A diagonal brace steadies each end frame of a wheeled instrument stand, and this part joins it to the frame's 22 mm steel cross tube. The brace's axis meets the cross tube's at right angles. At its upper end the 19 mm brace has a sliding steel sleeve, 22 mm outside and 96 mm long, which a collar welded to the sleeve locks to the brace with its own M6 wing screw. In this part the sleeve must slide in endwise, be locked by an M6 wing screw in a 12 mm threaded boss, and come out by hand for transport. The worst thrust along the brace is about 700 N and the worst pull about 300 N. Both ends of the stand use it, so 600 are made a year.

Thrust is the larger load, so in the tee it should not rest on a screw. The sleeve goes 40 mm into a bore and meets a solid floor 22 mm from the cross tube's axis, which takes the 700 N directly. Only the 300 N pull depends on the tee's wing screw's grip, and that should be tested.

The thrust reaches the sleeve through the collar's wing screw, though, so there the 700 N does rest on grip. With friction of 0.15 at the screw's tip and at the wall opposite, that takes 700 / (2 × 0.15) = 2,300 N of clamping, or about 2.8 N·m on an M6 screw. This is hard to reach with the fingers, so the collar must be tested at 700 N before the brace is relied on. If it slips, a 6 mm pull-out pin through collar and brace must take the thrust.

The part is turned from 31 mm mild steel bar, 79 mm long. A 22.2 mm cross hole lets the cross tube pass right through before it is welded, so the joint doesn't hang on a weld to one side. It leaves 4.4 mm of steel at each side and 5.9 mm behind.

The sleeve's bore is 22.8 mm, which allows for powder coat, with a 4.1 mm wall. A 6.6 mm hole, 45 mm from the cross tube's axis, passes the screw from its welded boss.

CAD program (FreeCAD, mm):

```python
"""Brace tee. The cross tube passes through it at z = 0; the brace's sleeve goes into its mouth."""

import FreeCAD as App
import Part
from FreeCAD import Vector

FITTING_D = 31
PLAY = 0.8
STAY_D = 22
TEE_BACK = 17
TEE_SEAT = 22
TEE_MOUTH = 62
TEE_SCREW = 45

body = Part.makeCylinder(FITTING_D / 2, TEE_BACK + TEE_MOUTH, Vector(0, 0, -TEE_BACK))
rims = [edge for edge in body.Edges if isinstance(edge.Curve, Part.Circle)]
body = body.makeChamfer(0.5, rims)

bore = Part.makeCylinder((STAY_D + PLAY) / 2, TEE_MOUTH - TEE_SEAT, Vector(0, 0, TEE_SEAT))

clamp_hole = Part.makeCylinder(6.6 / 2, FITTING_D, Vector(0, 0, TEE_SCREW), Vector(1, 0, 0))

result = body.cut(bore).cut(clamp_hole)
for side in (-1, 1):
    cross_hole = Part.makeCylinder(
        (STAY_D + 0.2) / 2, FITTING_D, Vector(0, 0, 0), Vector(0, side, 0)
    )
    result = result.cut(cross_hole)

Part.show(result)
```
